- Sits on the elbow pin of a folding jib and passes bearing thrust to the lug above.
- Pin: 40 mm diameter, vertical. Datum: the lug's underside, measured downward.
- The turning hub begins at 20 mm. A lip seal for a 50 mm shaft, 68 mm outside, sits in it from 20 to 28 mm.
- The inner ring of a taper roller bearing, bore 40 mm, starts at 30 mm.
- Thrust: an estimated 5 kN, from bearing preload and the arm's tilting load.
- The hub swings slowly by hand, 150° each way; this part stands still.
- Workshop dust from outside, grease inside.
- 200 pieces a year.

The bearing ring starts 30 mm below the lug, so that is the length. The lower 12 mm is 50 mm in diameter: the seal's lip runs on it, and its end presses on the bearing's inner ring. The end's 0.5 mm chamfer and the ring's 1 mm corner radius leave them touching from 42 to 49 mm in diameter. That is 500 mm², so 5 kN gives 10 MPa, which is little for steel.

Above the seal I widen it to 62 mm. This spreads the thrust over more of the lug and covers most of the seal against falling dust. The wide part stops at 18 mm, which leaves 2 mm to the turning hub.

C45 gives the lip a harder track than mild steel. Turned from hollow bar, the part needs little boring, and it is blackened.

The part in OpenSCAD (millimetres):

```openscad
// Elbow spacer. From the upper lug to its bearing's inner ring; the seal runs on it.
// Built upside down: z = 0 is the lug's underside, and z runs down from there.

$fn = 96;

ELBOW_BEARING = [40, 68, 19, 14.5, 1];
ELBOW_BEARING_BORE = ELBOW_BEARING[0];
ELBOW_BEARING_OD = ELBOW_BEARING[1];
ELBOW_BEARING_T = ELBOW_BEARING[2];
ELBOW_SEAL = [50, ELBOW_BEARING_OD, 8];
HUB_GAP = 20;
HUB_SEAT = 29;
SPACER_D = 62;
SPACER_HEIGHT = HUB_GAP + HUB_SEAT - ELBOW_BEARING_T;

// Half section of the turned piece, its outer corners chamfered.
module stepped(edge = 0.5) {
    flange_r = SPACER_D / 2;
    flange_top = HUB_GAP - 2;
    seal_r = ELBOW_SEAL[0] / 2;
    bore_r = (ELBOW_BEARING_BORE + 0.1) / 2;

    polygon([
        [bore_r + edge, 0],
        [flange_r - edge, 0],
        [flange_r, edge],
        [flange_r, flange_top - edge],
        [flange_r - edge, flange_top],
        [seal_r, flange_top],
        [seal_r, SPACER_HEIGHT - edge],
        [seal_r - edge, SPACER_HEIGHT],
        [bore_r + edge, SPACER_HEIGHT],
        [bore_r, SPACER_HEIGHT - edge],
        [bore_r, edge]
    ]);
}

module spacer() {
    rotate_extrude() stepped();
}

spacer();
```
